Inside a battery-driven wrapper, one panel carries the power board and the heavy switchgear, so that they can be wired on the bench and dropped in as a unit, 500 a year. It lies against a steel wall with four M5 threads at the corners of a rectangle 190 mm long and 100 high; from the lower front thread, the wall ends 112 up and has a 160 × 80 window centred at 95 along, 45 up, open to outside air. The board needs six posts centred at 95, 60, in three columns 75 apart and two rows 90 apart; four devices, 0.45 kg in all, have pairs of M4 screws 56 apart, centred at (19, 170), (95, 170), (171, 170) and (95, 138). Room is −25 to 220 along and −25 to 250 up, and the motors' electronics must shed their heat through it.

Heat decides the material. The board sits in front of the wall's window, so a bare aluminium sheet there spreads its warmth and gives it to the outside air. I laser-cut it from 3 mm 5052, flat and without folds.

It measures 230 × 230 mm with rounded corners. The lower part is held by four M5 screws in 5.5 mm holes, and the upper part stands free above the wall, where the switchgear is easy to reach. At a jolt of 3 g its 0.45 kg bends the sheet about the upper screws by 13 N × 70 mm, under 3 MPa, so it needs no stiffening fold.

All other fastenings are pressed in, so that everything on the sheet can be changed from one side. Eight 5.4 mm holes take self-clinching M4 nuts, and six 4.2 mm holes take the board's standoffs. This soft alloy flows into their grooves well. The standoff holes are drilled for an even fit.

The model, in build123d:

```python
"""Electrics plate. x runs to the rear and z up; the wall's lower front thread is at x = -305, z = 135, and the face at y = 0 lies on the wall."""

from build123d import *

def grid(us, vs):
    return [(u, v) for u in us for v in vs]


T3 = 3.04
SIDES = (-1, 1)  # left, right
CLINCH = {4: (5.4, 0.9, 7.9, 2), 6: (8.7, 0.9, 11, 4), 10: (14, 2.2, 17.4, 7.5)}  # self-clinching nuts: hole, shank, body, its height
WALL_SCREWS = grid((-305, -115), (135, 235))  # the wall's four M5 threads
PLATE_X, PLATE_Z = (-325, -95), (120, 350)
POWER_BOARD = (-210, 195)
POWER_HOLES = grid((-75, 0, 75), (-45, 45))
STANDOFF_D = 4.2
PLUG, FUSE, CONTROL_FUSE, CONTACTOR = (-286, 305), (-210, 305), (-210, 273), (-134, 305)
GEAR_PITCH = 56
GEAR_SCREWS = [(x + s * GEAR_PITCH / 2, z) for x, z in (PLUG, FUSE, CONTROL_FUSE, CONTACTOR) for s in SIDES]


def outline(corners, mode=Mode.ADD):
    """A polygon in the open sketch; a corner (u, v, r) is rounded."""
    face = Face(Wire.make_polygon([c[:2] for c in corners]))
    if face.normal_at().Z < 0:
        face = Face(Wire.make_polygon([c[:2] for c in corners[::-1]]))
    for u, v, radius in (c for c in corners if len(c) == 3):
        face = face.fillet_2d(radius, [face.vertices().sort_by_distance((u, v, 0))[0]])
    return add(face, mode=mode)


def circles(spots, d, mode=Mode.SUBTRACT):
    """Round holes in the open sketch."""
    return add([Pos(*spot) * Face(Wire.make_circle(d / 2)) for spot in spots], mode=mode)


with BuildPart() as part:
    with BuildSketch(Plane.XZ):
        outline([(PLATE_X[0], PLATE_Z[0], 8), (PLATE_X[1], PLATE_Z[0], 8), (PLATE_X[1], PLATE_Z[1], 8), (PLATE_X[0], PLATE_Z[1], 8)])
        circles(WALL_SCREWS, 5.5)
        circles(GEAR_SCREWS, CLINCH[4][0])
        with Locations(POWER_BOARD):
            circles(POWER_HOLES, STANDOFF_D)
    extrude(amount=T3)

result = part.part
```
